Design the strip that closes the rear end of a light aeroplane's body, where the deck's film comes down at 23° and the belly's film rises at 16°. The two films, each 0.025 mm thick, end 2 mm apart over their outsides. The strip spans the 171 mm between two fins and is fixed to their inner faces. It must give both films a straight edge to stick to. It sits far behind the balance point, so every gram counts. Its rear face stays exposed to damp grass. Three are needed each year.

A constant section suits sawn strip, so this is bevelled cedar, 171 mm long, with paint on the bare wood.

The top face slopes at 23° and is 13 mm wide, to hold the deck's film. The lower face slopes at 16° and is only 2.6 mm wide. From there the section is cut away obliquely to a front lip 1.8 mm high. It has about 33 mm², where a full wedge of the same width would have 75, so more than half of the weight is saved at the tail.

The rear face is 1.95 mm high, and the two films bring it to 2 mm.

The model, in FreeCAD:

```python
"""Body trailing edge."""

import math
import FreeCAD as App
import Part
from FreeCAD import Vector

FILM = 0.025  # iron-on polyester of the light grade, 35 g/m2, drawn taut and without wrinkles
PLY = 1.5
FRAME = 5
TOP_SLOPES = (90, 72, 55, 40, 28, 19, 12, 7, 3, -1, -5, -9, -13, -17, -23)
LOW_SLOPES = (-90, -70, -50, -33, -20, -10, -4, 0, 8, 16)  # the underside
TAIL_EDGE = 2  # thickness of the trailing edges
SIDE_Y = 92
INSIDE = SIDE_Y - PLY  # half the width between the sides
TAIL_STOCK, TAIL_HEEL = 12, 2.5  # trailing-edge strip: its width on top and underneath


def way(degrees):
    return Vector(math.cos(math.radians(degrees)), math.sin(math.radians(degrees)), 0)


def tail_section():
    """Trailing-edge stock, from the tail forward, between the last runs of top and underside."""
    top, low = way(TOP_SLOPES[-1]), way(LOW_SLOPES[-1])
    up, down = TAIL_EDGE / 2 - FILM / top.x, -TAIL_EDGE / 2 + FILM / low.x
    lip = up - TAIL_STOCK * top.y / top.x
    return [(0, down), (0, up), (-TAIL_STOCK, lip), (-TAIL_STOCK, lip - 1.8), (-TAIL_HEEL, down - TAIL_HEEL * low.y / low.x)]


TAIL_LENGTH = 2 * (INSIDE - FRAME)

points = [Vector(x, y, -TAIL_LENGTH / 2) for x, y in tail_section()]
profile = Part.Face(Part.makePolygon(points + points[:1]))
edge = profile.extrude(Vector(0, 0, TAIL_LENGTH))

result = edge
Part.show(result)
```
